Each wheel of our sewer crawler runs on a stub axle, and this part holds that axle in the housing wall and keeps the sewage out. Measure along the axle from the wall's face, outward positive.

- Wall: seat 40 mm across, 9.6 deep; its floor has a 29 mm hole. Four M4 threads on a 52 mm circle. At the front wheels the part stands in a 64 mm round pocket.
- Axle: 20 mm, with a collar of 23.5 from −2.4 to 17. A 20 × 32 × 7 bearing stands against each end of the collar. From 24.5 outward the axle is chromed and ground.
- Wheel hub: turns round the part; begins at 9, with a 44 mm bore as far as 45.

The wheel carries up to 205 N upward, 92 mm out, and 530 N inward along the axle. Inside is gas at up to 0.5 bar; outside, gritty water 2 m deep. 100 a year.

The outer bearing sits beyond the wall, inside the turning hub, so the carrier is a flange with a long nose. The nose is 42 mm across and ends at 43, which leaves 1 mm round it and 2 mm at its end. The flange is 8 thick, 1 mm short of the hub.

Both bearings slide into one 32 mm bore from the wall's side, as far as a shoulder at 24. The seat's floor in the wall traps them and takes the inward push. Seats and spigot are turned in one chucking, so they run true to each other.

Against grit, a 20 × 32 × 7 lip seal fills the nose's end. Behind it two grooves hold 20 × 2 O-rings. A third O-ring, on the 40 mm spigot, seals the wall.

The flange is 61 across, inside the 64 pocket, and its M4 heads are sunk 4.2 mm. Aluminium 6061 is light, and hard anodising protects it from sewage and wear.

The model, in CadQuery:

```python
"""Axle carrier. Holds a stub axle's seals and bearings, whose outer rings slide in (H7); its nose reaches into the wheel hub. z = 0 is the wall's face."""

import cadquery as cq

CLEAR = {3: 3.4, 4: 4.5, 5: 5.5, 6: 6.6, 8: 9}
CAP_HEAD = {3: 5.5, 4: 7, 5: 8.5, 6: 10, 8: 13}
SLIP = 0.04
TIGHT = 0.02
CORD_GROOVE = 2.7
RING_GROOVE = 2.1
RING_DEPTH = 1.15
AXLE_D = 20
AXLE_BEARING = (20, 32, 7, 23.8)
CARRIER_SEAT, CARRIER_D, CARRIER_T, CARRIER_NOSE, CARRIER_L, CARRIER_PCD = 40, 61, 8, 42, 43, 52
BEARINGS_AT = (-9.4, 17)
WIPERS_AT = (26, 31.3)
SEAL_W = 7


def section(*corners):
    """Half of a turned piece through the corners (diameter, z); a third number chamfers that corner."""
    points = []
    for before, corner, after in zip(corners[-1:] + corners, corners, corners[1:] + corners[:1]):
        here = cq.Vector(corner[0] / 2, corner[1])
        if len(corner) == 2:
            points.append(here)
        else:
            points += [here + (cq.Vector(other[0] / 2, other[1]) - here).normalized() * corner[2] for other in (before, after)]
    return cq.Workplane("XZ").polyline(points).close()


def groove(d, root, z, width):
    """The corners of a groove in a section."""
    return (d, z), (root, z), (root, z + width), (d, z + width)


def ring_groove(seat, z):
    return groove(seat - SLIP, seat - 2 * RING_DEPTH, z, RING_GROOVE)


bore, floor, land = AXLE_BEARING[1], BEARINGS_AT[1] + AXLE_BEARING[2], AXLE_D + 0.3
wipers = [corner for z in WIPERS_AT for corner in groove(land, AXLE_D + 3.4, z + 0.5, CORD_GROOVE)]
carrier = section(
    (bore, BEARINGS_AT[0], 0.5), (CARRIER_SEAT - SLIP, BEARINGS_AT[0], 0.5), *ring_groove(CARRIER_SEAT, -6), (CARRIER_SEAT - SLIP, 0),
    (CARRIER_D, 0, 0.5), (CARRIER_D, CARRIER_T, 1), (CARRIER_NOSE, CARRIER_T), (CARRIER_NOSE, CARRIER_L, 1), (bore - TIGHT, CARRIER_L, 0.5),
    (bore - TIGHT, CARRIER_L - SEAL_W), (land, CARRIER_L - SEAL_W), *wipers[::-1], (land, floor + 0.8), (bore - 4, floor + 0.8), (bore - 4, floor), (bore, floor),
).revolve(360, (0, 0, 0), (0, 1, 0))
carrier = (
    carrier.copyWorkplane(cq.Workplane("XY", origin=(0, 0, CARRIER_T)))
    .polarArray(CARRIER_PCD / 2, 45, 360, 4)
    .cboreHole(CLEAR[4], CAP_HEAD[4] + 0.5, 4.2)
)

result = carrier
```
